- End stop for the carriage of a linear stage, working in pairs.
- Seat: a 6 mm hole in a flat metal face, 6 mm deep, blind in some places.
- What hits it: a flat steel plate, square to the hole's axis. An M3 button head, 5.7 mm across and 1.65 mm high, stands on that plate exactly on the axis.
- At the end of normal stroke the plate is 11.1 mm from the seat face. When a limit switch stops it at peak torque it may run on about 4.5 mm from there, and should still not touch.
- Load: 1.04 kN on each when the motor stalls at peak torque. A full-speed crash is not a case.
- Blow: at rated torque, a third of the peak, a limit switch doesn't stop the carriage in time. With 40 kg on it and from 500 mm/s, it reaches the pair of stops with some 4.4 J left, and the motor still brakes with 0.69 kN.
- Oil mist and grease are present, at room temperature.
- 2,000 a year.

The stop must give, recover and stay in its hole without glue. TPU does this in one moulding, and 2,000 a year carries a simple tool parted at the shoulder.

- Head: 13 mm across and 5 mm long, with 1 degree of draft. It leaves 1.6 mm after the run-on.
- A cup 6.2 mm wide and 3.5 mm deep swallows the screw head, so the plate lands on the ring round it. Below its rounded edge that ring has about 100 mm², so a stall presses it with some 10 N/mm². After 1.85 mm of squeeze the screw head also reaches the cup's floor.
- The blow at rated torque is harder than a stall. Over those 1.85 mm the motor takes 1.3 J of the 4.4 J, which leaves each stop about 1.6 J. If the force rises evenly it ends at 1.7 kN, or 17 N/mm² on the ring. Whether the ring recovers from that is still to be tried, with 40 kg braked from 500 mm/s at rated torque over the last 5.6 mm before the stops, before the tool is cut.
- Stem: 6.2 mm, then a barb of 6.7 mm that tapers to 5.5 mm. The taper starts it in the 6 mm hole and the barb grips.
- A 3 mm bore runs right through. It lets the stem shrink as it goes in and lets air out of a blind hole.

The part in FreeCAD (millimetres):

```python
"""Buffer."""

import math
import FreeCAD as App
import Part
from FreeCAD import Vector

DRAFT, MOULD_FILLET = 1, 0.5
BUFFER_D, BUFFER_L, BUFFER_BORE = 13, 5, 3
BUFFER_CUP_D, BUFFER_CUP_DEPTH = 6.2, 3.5  # room for the button head on the plate
BUFFER_STEM_D, BUFFER_STEM_L = 6.2, 5
BUFFER_BARB_D, BUFFER_TIP_D = 6.7, 5.5

body = Part.makeCone(BUFFER_D / 2, BUFFER_D / 2 - BUFFER_L * math.tan(math.radians(DRAFT)), BUFFER_L)
stem = Part.makeCylinder(BUFFER_STEM_D / 2, BUFFER_STEM_L / 2, Vector(0, 0, -BUFFER_STEM_L / 2))
barb = Part.makeCone(BUFFER_TIP_D / 2, BUFFER_BARB_D / 2, BUFFER_STEM_L / 2, Vector(0, 0, -BUFFER_STEM_L))
buffer = body.multiFuse([stem, barb]).removeSplitter()

top_edges = [e for e in buffer.Edges if e.CenterOfMass.z > BUFFER_L - 0.01]
buffer = buffer.makeFillet(MOULD_FILLET, top_edges)

cup = Part.makeCone(
    BUFFER_CUP_D / 2 - BUFFER_CUP_DEPTH * math.tan(math.radians(DRAFT)),
    BUFFER_CUP_D / 2,
    BUFFER_CUP_DEPTH,
    Vector(0, 0, BUFFER_L - BUFFER_CUP_DEPTH),
)
bore = Part.makeCylinder(BUFFER_BORE / 2, BUFFER_STEM_L + BUFFER_L + 2, Vector(0, 0, -BUFFER_STEM_L - 1))
buffer = buffer.cut(cup).cut(bore)

result = buffer
Part.show(result)
```
